Our gripper comes with two plain fingers, 8,000 a year, to which users screw their own pads with M3 screws and nuts. Taking the jaw's pad as z = 0 and the gripping face as x = 0, two M3 x 10 screws go up into the jaw at x 10 and 17.5, 3.5 mm to one side of the finger's middle, and need at least 4 mm of thread, which starts 1.4 above the pad; a 5.1 mm sleeve stands 1.4 mm proud round each. The finger must also fit turned round, to grip outward. It presses with 50 N anywhere down to its tip, indoors at 5 to 60 °C, and may hang down 30 mm and reach 25 mm back from its face. Keep it light, as it stops hard.

A light, stiff finger at 8,000 a year points to a moulding in PA6-GF30. It is 24 mm high, 18 wide and 23.2 long: a 6 mm gripping wall, braced to the root by two webs in a wedge, 1.4 mm thick at the root and 1.0 near the tip, and open at the back so that the screws can be reached.

With 50 N at the tip, the wall's upper row of holes sees 50 × 10.7 = 535 N mm, about 10 MPa without counting the webs. The four 3.4 mm pad holes lie on a 6.8 mm square, and two have shallow hexagons on both sides for M3 nuts.

The root is 4 mm thick, which leaves the screws 10 − 4 − 1.4 = 4.6 mm of thread. It has screw holes on both sides of the middle, because turning the finger round swaps the sides. Sleeve seats of 5.05 mm are 1.9 deep, so the sleeves never bottom.

The thick wall is cored from the root against sinks, but only 8 mm deep: the 16 mm below, where the pads go, stay about 6 mm thick between the holes and can still sink or hold voids. They need a thick gate and long holding pressure, set on first mouldings that are checked for flatness and sawn through there. Flanks and back have 0.6° of draft, and slides form the holes and hexagons.

The model, in CadQuery:

```python
"""Finger. Moulded finger. The gripping face lies at x = 0, the tip at z = 0."""

import math
import cadquery as cq

LEAD_IN = 0.3  # chamfer at the mouths of fits
DRAFT, INSIDE_R = 1, 0.5  # of mouldings
SCREW_XS = (23, 30.5)
SCREW_Y = 3.5
FINGER_L, FINGER_W, FINGER_H, FINGER_GAP = 23.2, 18, 24, 26
TIP_T, KNEE_Z, MOUTH_Z, WEB_T = 6, 17.5, 17.7, 1.4
FINGER_R, ROOT_R = 1, 0.4
FINGER_DRAFT = 0.6  # on flanks and back
GRID, GRID_Z, M3_CLEAR = 6.8, 7.3, 3.4
HEX_AF, HEX_DEPTH, HEX_TAPER, HEX_SINK = 6.1, 0.8, 12, 6.5  # ISO 4032 M3 nuts
ROOT_T, BACK_T, SKIN_T = 4, 1.6, 1.7
CORING_W, CORING_DEPTH = 9, 8  # the melt reaches the solid wall through the columns beside it
FINGER_SEAT_D, FINGER_SEAT_DEPTH = 5.05, 1.9  # a press fit on the 5.1 mm sleeve, whose ribs give, and 0.5 deeper than it stands proud


def tan(degrees):
    return math.tan(math.radians(degrees))


GRID_HOLES = [(side * GRID / 2, GRID_Z + level * GRID / 2) for side in (1, -1) for level in (1, -1)]  # y, z
HEX_HOLES = [(-GRID / 2, GRID_Z + GRID / 2), (GRID / 2, GRID_Z - GRID / 2)]
ROOT_HOLES = [(x - FINGER_GAP / 2, side * SCREW_Y) for x in SCREW_XS for side in (1, -1)]  # both rows, so that it can face outward


def finger_skin():
    """The finger's wedge, with draft on its flanks and back."""
    lean = FINGER_H * tan(FINGER_DRAFT)
    front = (
        cq.Workplane("YZ")
        .polyline([(FINGER_W / 2 - lean, 0), (FINGER_W / 2, FINGER_H), (-FINGER_W / 2, FINGER_H), (lean - FINGER_W / 2, 0)])
        .close()
        .extrude(FINGER_L)
    )
    return (
        cq.Workplane("XZ", origin=(0, FINGER_W, 0))
        .polyline([(0, 0), (TIP_T, 0), (FINGER_L - (FINGER_H - KNEE_Z) * tan(FINGER_DRAFT), KNEE_Z), (FINGER_L, FINGER_H), (0, FINGER_H)])
        .close()
        .extrude(2 * FINGER_W)
        .intersect(front)
        .edges("not >Z")
        .fillet(FINGER_R)
        .faces(">Z")
        .edges()
        .fillet(ROOT_R)
    )


def finger_room():
    """The open back of the finger, and the recess behind its rim in which the screw heads lie."""
    lean = tan(FINGER_DRAFT)
    wall, width = TIP_T - MOUTH_Z * lean, FINGER_W - 2 * WEB_T + 2 * MOUTH_Z * lean
    back = FINGER_L - BACK_T
    rim = (
        cq.Workplane("XZ", origin=(0, FINGER_W, 0))
        .polyline([(back, MOUTH_Z), (3 * FINGER_L, MOUTH_Z), (3 * FINGER_L, FINGER_H), (back - (FINGER_H - MOUTH_Z) * tan(DRAFT), FINGER_H)])
        .close()
        .extrude(2 * FINGER_W)
    )
    corners = cq.selectors.BoxSelector(
        (back - 0.2, -FINGER_W, MOUTH_Z + 1), (back + 0.2, FINGER_W, FINGER_H - ROOT_T - 1)
    )
    return (
        cq.Workplane("XY", origin=(wall + FINGER_L, 0, 0))
        .placeSketch(cq.Sketch().rect(2 * FINGER_L, width).vertices().fillet(FINGER_R))
        .extrude(FINGER_H - ROOT_T, taper=FINGER_DRAFT)
        .cut(rim)
        .edges(corners)
        .fillet(FINGER_R)
        .faces(">Z")
        .edges()
        .fillet(INSIDE_R)
    )


def nut_seats(x, way):
    """The two shallow, countersunk hexagons in the face at x, which go in along way."""
    seats = cq.Workplane()
    for y, z in HEX_HOLES:
        hexagon = (
            cq.Workplane(cq.Plane((x, y, z), (0, 0, 1), (way, 0, 0)))
            .polygon(6, HEX_AF / math.cos(math.radians(30)))
            .extrude(HEX_DEPTH, taper=HEX_TAPER)
        )
        sink = cq.Solid.makeCone(
            HEX_SINK / 2, (HEX_SINK - HEX_DEPTH) / 2, HEX_DEPTH / 2, cq.Vector(x, y, z), cq.Vector(way, 0, 0)
        )
        seats = seats.union(hexagon.union(cq.Workplane(obj=sink)))
    return seats


# the gripping wall is cored from the root
coring = (
    cq.Workplane("XY", origin=(TIP_T / 2, 0, FINGER_H))
    .placeSketch(cq.Sketch().rect(TIP_T - 2 * SKIN_T, CORING_W).vertices().fillet(FINGER_R))
    .extrude(-CORING_DEPTH, taper=DRAFT)
    .faces("<Z")
    .edges()
    .fillet(INSIDE_R)
)

finger = (
    finger_skin()
    .cut(finger_room())
    .cut(nut_seats(0, 1))
    .cut(nut_seats(TIP_T, -1))
    .cut(cq.Workplane("YZ").pushPoints(GRID_HOLES).circle(M3_CLEAR / 2).extrude(TIP_T))
    .cut(coring)
    .copyWorkplane(cq.Workplane("XY", origin=(0, 0, FINGER_H)))
    .pushPoints(ROOT_HOLES)
    .cboreHole(M3_CLEAR, FINGER_SEAT_D, FINGER_SEAT_DEPTH)
    .faces(">Z")
    .edges("%CIRCLE")
    .edges(cq.selectors.RadiusNthSelector(-1))
    .chamfer(LEAD_IN)
)

result = finger
```
